- Carries 5 rpm from the last gear out to a paddle adapter; 0.5 N m running, 1.8 N m in a jam, either way.
- Datum: top face of the pivot bush, 4 mm bore, 4 mm deep, which stops the shaft downwards.
- A neighbouring wheel passes within 3.18 mm of the axis, from 2.7 to 5.2 mm up.
- Output gear: 3.0 mm thick, hard 5.91 mm bore with twelve grooves, lower face at 5.41 mm.
- Flanged bush: 7 mm bore, from 8.79 to 16.79 mm; the gear stops against it upwards.
- Ball bearing: 7 mm bore, from 19 to 26 mm, slid on from above without force.
- Adapter: 7 mm bore from 26.4 to 36.8 mm, with a 2 mm split pin across it at 31.5 mm.
- Side load: 20 N at 56 mm. Melt water can reach the upper end.
- 50,000 a year.

Melt water rules out plain steel, and a turned part with a cross hole wants a free-cutting grade: stainless 303. It is turned from bar, knurled on the gear's seat, and ground where it runs in the bush and bearing.

Diameters grow upwards, so the gear goes on from below.

- **Pivot, 3.94 mm:** runs in the 4 mm bush; the step above it is the lower stop.
- **Neck, 5.6 mm:** clears the passing wheel by 3.18 − 2.8 = 0.38 mm.
- **Seat, 6.0 mm, 3.0 mm long:** its soft knurl is bitten by the gear's hard bore. The next step stops the gear.
- **Journal, 6.97 mm:** one size through bush, bearing and adapter, sliding in all three.

The upper end is at 36.0 mm, 0.8 mm short of the end of the adapter's bore. The 2.0 mm cross hole leaves 3.5 mm of steel above it. Side load bends the shaft most at the bearing: 20 × 33.5 / 33.2 = 20 MPa.

The model, in CadQuery:

```python
"""Output shaft. z = 0 lies 2.79 mm below the brief's datum, the top face of the pivot bush."""

import cadquery as cq

PLATE = 1.21
GEAR_PLATE_Z = 24
STAGES = [(0.4, 12, 48, 0.2, 1.8), (0.5, 12, 40, 2.8, 5), (0.6, 12, 33, 5.5, 7.7), (0.6, 12, 33, 8.2, 11.2)]  # module, pinion teeth, wheel teeth, and the wheel's lower and upper faces from z = 0; the last wheel is the output gear
DECK_Z = GEAR_PLATE_Z + PLATE
SHAFT_D = 7
PIVOT_D = 4
NECK_D = 5.6
SEAT_D = 6
SHAFT_TOP = 64
PLAY = 0.03
PIVOT_BUSH_H = 4
COTTER_Z = 59.5
COTTER_HOLE = 2
SHAFT_STEPS = [(PIVOT_D - 2 * PLAY, PIVOT_BUSH_H - PLATE), (NECK_D, STAGES[3][3]), (SEAT_D, STAGES[3][4]), (SHAFT_D - PLAY, SHAFT_TOP - DECK_Z)]
PIVOT_L, SHAFT_LEAD = 1, 0.2

shaft = cq.Workplane("XY")
low = -PIVOT_L
for d, high in SHAFT_STEPS:
    shaft = shaft.union(cq.Workplane("XY", origin=(0, 0, low)).circle(d / 2).extrude(high - low))
    low = high
shaft = shaft.faces("<Z or >Z").edges().chamfer(SHAFT_LEAD)

# leads the gear on to its seat
lead = cq.Solid.makeCone(NECK_D / 2, SEAT_D / 2, SHAFT_LEAD, pnt=cq.Vector(0, 0, STAGES[3][3] - SHAFT_LEAD))
shaft = shaft.union(cq.Workplane(obj=lead))

cotter = cq.Workplane("XZ", origin=(0, 0, COTTER_Z - DECK_Z)).circle(COTTER_HOLE / 2).extrude(SHAFT_D, both=True)
shaft = shaft.cut(cotter)

result = shaft
```
